Design the seat against which a robot's removable connector plate seals. It sits inside a sheet-steel box that measures 276.2 × 161.2 mm inside, with 6 mm radii at the top corners and square ones below. The plate is 274.6 × 159.6, with a 1 mm rubber gasket between. What is mounted on the plate has to pass through as it is fitted: a circuit board whose top edge is 16 mm below the box's roof, and nuts reaching 118 mm either side of the middle. The joint must keep out splash and be opened for service; 300 a year.

I want a flat, stiff ring that can take threads and be welded to thin sheet, so this is laser cut from 4.76 mm S235. The outside follows the box exactly, radii included, and is welded all round, which makes that joint tight as well as strong. The bead goes on the face away from the gasket: the plate clears the box by only 0.8 mm a side, so a bead on the gasket's face would hold it off its seat.

The rim is 14 mm wide. That leaves 2 mm above the circuit board and 6 beside the nuts, so a wider rim would soon foul the board. Six M5 threads, three along the top and three along the bottom, sit 7.5 mm in from the edge and press the gasket. In this thickness an M5 has about six turns of thread, enough for a cover that is opened now and then, and no loose nuts are needed behind it.

The model, in CadQuery:

```python
"""Box frame. Welded into the box all round, as the seat of the connector plate's gasket.

x runs across the box from its middle, and y up from a level 8.9 below the box's inside floor; the gasket lies against the face at z = 0.
"""

import cadquery as cq

PAD_H = 7
BOX_W = 280
BOX_TOP = 172
BOX_SHEET = 1.9
BOX_BEND = 6
PANEL_T = 4.76
PANEL_RIM = 14
PANEL_EDGE = 7.5
PLATE_SCREW_D = 5

BOX_INSIDE = (BOX_SHEET - BOX_W / 2, BOX_W / 2 - BOX_SHEET, PAD_H + BOX_SHEET, BOX_TOP - BOX_SHEET)
PANEL_HOLES = [(y, z) for y in (BOX_INSIDE[0] + PANEL_EDGE, 0, BOX_INSIDE[1] - PANEL_EDGE) for z in (BOX_INSIDE[2] + PANEL_EDGE, BOX_INSIDE[3] - PANEL_EDGE)]


def box_inside(inset):
    """A plate that fills the inside of the box, less an inset all round."""
    y0, y1, z0, z1 = BOX_INSIDE
    return (
        cq.Workplane("XY", origin=((y0 + y1) / 2, (z0 + z1) / 2, 0))
        .rect(y1 - y0 - 2 * inset, z1 - z0 - 2 * inset)
        .extrude(PANEL_T)
    )


opening = box_inside(PANEL_RIM).edges("|Z").fillet(BOX_BEND)

result = (
    box_inside(0)
    .edges("|Z and >Y").fillet(BOX_BEND)
    .cut(opening)
    # Plate screws
    .faces(">Z").workplane(origin=(0, 0, 0))
    .pushPoints(PANEL_HOLES)
    .hole(PLATE_SCREW_D)
)
```
